This sink keeps an 8 W chip on a computer card under 100 °C in air at 35 °C. Datum: centre of its underside, x along the card, z away from the chip.

- Heat enters through a 24 mm square pad at the datum.
- Four 2.8 mm pins at x ±19.5, y ±22 hold it down. Their 4.8 mm heads have undersides at z 9; the 4.4 mm springs below press 6 N each when 6 mm long.
- A frameless fan, 37 mm across and 7.8 high, sits on the z axis, blowing at the chip. Its 1.2 mm thick legs take M1.6 × 4 screws, 15 mm out at 90°, 210° and 330° from +x.
- Two 0.9 mm fan leads run out toward −x, low down, at y 7.4 and 8.3.

Room: x −24 to 27, y −30 to 25.7, z up to 11.9. Mass limit 40 g. Machining gets one clamping. Build rate: 10,000 yearly.

Spring length settles the base: heads at z 9 less 6 mm of spring put the seats at z 3. A 3 mm base also gives the fan screws 2.8 mm of thread without letting them out underneath. Over 46 × 50.6 mm it weighs 19 g in aluminium but 62 g in copper, so I choose 6063-T6, black anodised.

The fan cannot stand on top of useful fins within 11.9 mm, so it sinks into them. A 40.6 mm pocket, milled down to the base, gives it a flat floor and 1.8 mm all round; the fan's top is at z 10.8.

One extruded profile, 10 mm high, provides everything else. Outer fins are 1 mm thick at 3.1 mm pitch. Beside the central block a 2.1 mm channel lets both leads out. The corners are milled to the base from x 14.2 and y 16.5, clearing the pin heads by 2.9 mm or more. Two cross cuts, 2.5 mm wide, pass the pocket's ends. Every cut and hole is made from above, in one clamping.

The model, in CadQuery:

```python
"""Heat sink."""

from math import cos, radians, sin
import cadquery as cq

SINK_L, BASE_T, SINK_H, FIN_T = 46, 3, 10, 1
FIN_YS, RIB_Y, RIB_W, CORE_W = (15.5, 18.6, 21.7, 24.8), 10.9, 4, 13.6
SINK_W = 2 * FIN_YS[-1] + FIN_T
POCKET_D, CROSS_W, CORNER_X, CORNER_Y, CORNER_R = 40.6, 2.5, 14.2, 16.5, 2.5
CROSS_X = (POCKET_D - CROSS_W) / 2
PIN_PITCH, PIN_HOLE = (39, 44), 3.1
FAN_SCREW_R = 15
FAN_SCREW_D = 1.6
FAN_LEGS = (90, 210, 330)  # the rotor is turned to reach each screw between two blades
FAN_SCREWS = [(FAN_SCREW_R * cos(radians(a)), FAN_SCREW_R * sin(radians(a))) for a in FAN_LEGS]

sink = (
    cq.Workplane("XY")
    .rect(SINK_L, SINK_W)
    .extrude(BASE_T)
    .union(cq.Workplane("XY").rect(SINK_L, CORE_W).extrude(SINK_H))
)
for y, w in [(RIB_Y, RIB_W), *[(y, FIN_T) for y in FIN_YS]]:
    sink = sink.union(
        cq.Workplane("XY").pushPoints([(0, y), (0, -y)]).rect(SINK_L, w).extrude(SINK_H)
    )
sink = sink.edges("|X").edges("not <Z").fillet(0.4)

pocket = (
    cq.Sketch()
    .circle(POCKET_D / 2)  # fan pocket
    .rarray(2 * CROSS_X, 1, 2, 1)  # cross cuts
    .rect(CROSS_W, SINK_W)
    .reset()
    .clean()
)
corners = (  # room for the push pins
    cq.Workplane("XY", origin=(0, 0, BASE_T))
    .rarray(2 * CORNER_X + SINK_L, 2 * CORNER_Y + SINK_W, 2, 2)
    .rect(SINK_L, SINK_W)
    .extrude(SINK_H)
    .edges("|Z")
    .fillet(CORNER_R)
)
pin_holes = cq.Workplane("XY").rarray(*PIN_PITCH, 2, 2).circle(PIN_HOLE / 2).extrude(SINK_H)
screw_holes = cq.Workplane("XY").pushPoints(FAN_SCREWS).circle(FAN_SCREW_D / 2).extrude(SINK_H)

result = (
    sink
    .cut(cq.Workplane("XY", origin=(0, 0, BASE_T)).placeSketch(pocket).extrude(SINK_H))
    .cut(corners)
    .cut(pin_holes)
    .cut(screw_holes)
)
```
